- Joins a robot's forearm to the reducer that rolls it, and holds the end of the cable tube between them.
- Datum: the reducer's output face, z toward the forearm.
- Reducer: output Ø142, with twelve clearance holes for M5 on a 132 circle. The screws come from the reducer's side and end in the forearm.
- Forearm: flange Ø147 at z = 8.5, pilot bore Ø88, 6 deep, twelve M5 threads on 132.
- A Ø4 pin, pressed into the forearm midway between two screws, runs on into the reducer.
- Cable tube: Ø34, with a rim Ø50 and 3 thick that lies against the reducer's face.
- A fixed collar, Ø147, ends at z = −3; the ring turns next to it.
- The joint's zero has to be found with a 3 mm blade against a notch in the collar. At zero that notch is in line with a screw, 165° counterclockwise from the pin as seen from the forearm.
- 98 N m of torque at peak. The forearm overhangs, and the reducer's bearing is rated for 580 N m of tilting moment. 300 a year.

Everything here is concentric, so the ring is turned from 6061 bar in one piece, then drilled and reamed. Its body is 8.5 thick, as the two faces ask.

Both neighbours need centring. On the reducer's side a skirt 2 mm deep fits over the Ø142 output; it's 2.5 thick and stays 1 mm clear of the fixed collar. On the other side a Ø88 spigot, 4.5 long, enters the forearm's pilot. A Ø50.2 recess, 3 deep, traps the tube's rim against the reducer, so the tube needs no screws.

The twelve screws pass through and clamp all three pieces. At 98 N m they share 98 / 0.066 = 1.5 kN, about 125 N each, which friction carries easily. The overhang asks more of them: at 580 N m of tilting the worst-placed screw is pulled with 4 × 580 / (12 × 0.132) = 1.5 kN, still well under an M5's preload of about 6 kN. The Ø4 hole lets the pin through to fix the angle. A 3.2 mm slot right across the rim lines up with the collar's notch at zero. It's milled from the side, 1.6 deep with a flat floor, so a square 3 mm blade reaches the bottom; a half round of that depth would let it in by only 0.55 mm. The slot leaves 0.9 of the skirt.

The model, in CadQuery:

```python
"""Output ring."""

import math
import cadquery as cq

LEAD = 0.5  # lead-in of bores and spigots
EDGE_BREAK = 0.5  # on cut edges that a hand meets
PILOT_PLAY = 0.04  # comes off the spigot
NOTCH_W = 3.2
DIAMOND_LONG_D = 4
CLEARANCE = {3: 3.4, 4: 4.5, 5: 5.5, 6: 6.6, 8: 9, 10: 11}
WAVE_32_SCREWS, WAVE_32_SCREW = 12, 5
WAVE_32_OUT_D, WAVE_32_OUT_CIRCLE = 142, 132  # its wide flange is the output
WAVE_PILOT = 2
COLLAR_D = 147
OUTPUT_4_X, OUTPUT_RING_END, OUTPUT_SPIGOT = 199.5, 208, 88
NOTCH_DEPTH = 1.6  # leaves 0.9 of the skirt
TUBE_D = 34
TUBE_RIM_D = 50
TUBE_RIM = 3

OUTPUT_RING_T = OUTPUT_RING_END - OUTPUT_4_X
SPIGOT_R = (OUTPUT_SPIGOT - PILOT_PLAY) / 2
SPIGOT_END = OUTPUT_RING_T + 4 + LEAD

# half section: (radius, height)
OUTPUT_RING_SECTION = [
    (COLLAR_D / 2 - EDGE_BREAK, -WAVE_PILOT),
    (COLLAR_D / 2, -WAVE_PILOT + EDGE_BREAK),
    (COLLAR_D / 2, OUTPUT_RING_T - EDGE_BREAK),
    (COLLAR_D / 2 - EDGE_BREAK, OUTPUT_RING_T),
    (SPIGOT_R, OUTPUT_RING_T),
    (SPIGOT_R, OUTPUT_RING_T + 4),
    (SPIGOT_R - LEAD, SPIGOT_END),
    ((TUBE_D + 3) / 2, SPIGOT_END),
    ((TUBE_D + 3) / 2, TUBE_RIM),
    ((TUBE_RIM_D + 0.2) / 2, TUBE_RIM),
    ((TUBE_RIM_D + 0.2) / 2, 0),
    (WAVE_32_OUT_D / 2, 0),
    (WAVE_32_OUT_D / 2, -WAVE_PILOT),
]

ring = cq.Workplane("XZ").polyline(OUTPUT_RING_SECTION).close().revolve(360, (0, 0, 0), (0, 1, 0))

top = cq.Workplane("XY", origin=(0, 0, OUTPUT_RING_T))

# forearm screws
ring = (
    ring.copyWorkplane(top)
    .polarArray(WAVE_32_OUT_CIRCLE / 2, 0, 360, WAVE_32_SCREWS)
    .hole(CLEARANCE[WAVE_32_SCREW], OUTPUT_RING_T + 0.5)
)

# dowel, midway between two screws; H7
dowel_angle = math.radians(180 / WAVE_32_SCREWS)
FORE_DOWEL = (WAVE_32_OUT_CIRCLE / 2 * math.cos(dowel_angle), WAVE_32_OUT_CIRCLE / 2 * math.sin(dowel_angle))
ring = ring.copyWorkplane(top).pushPoints([FORE_DOWEL]).hole(DIAMOND_LONG_D, OUTPUT_RING_T + 1)

# zero notch on -X, in line with the collar's notch at zero; its flat floor lets a square blade in
zero = cq.Workplane("XY").box(
    NOTCH_DEPTH + 1, NOTCH_W, OUTPUT_RING_T + WAVE_PILOT + 1, centered=(False, True, True)
).translate((-COLLAR_D / 2 - 1, 0, (OUTPUT_RING_T - WAVE_PILOT) / 2))
ring = ring.cut(zero)

result = ring
```
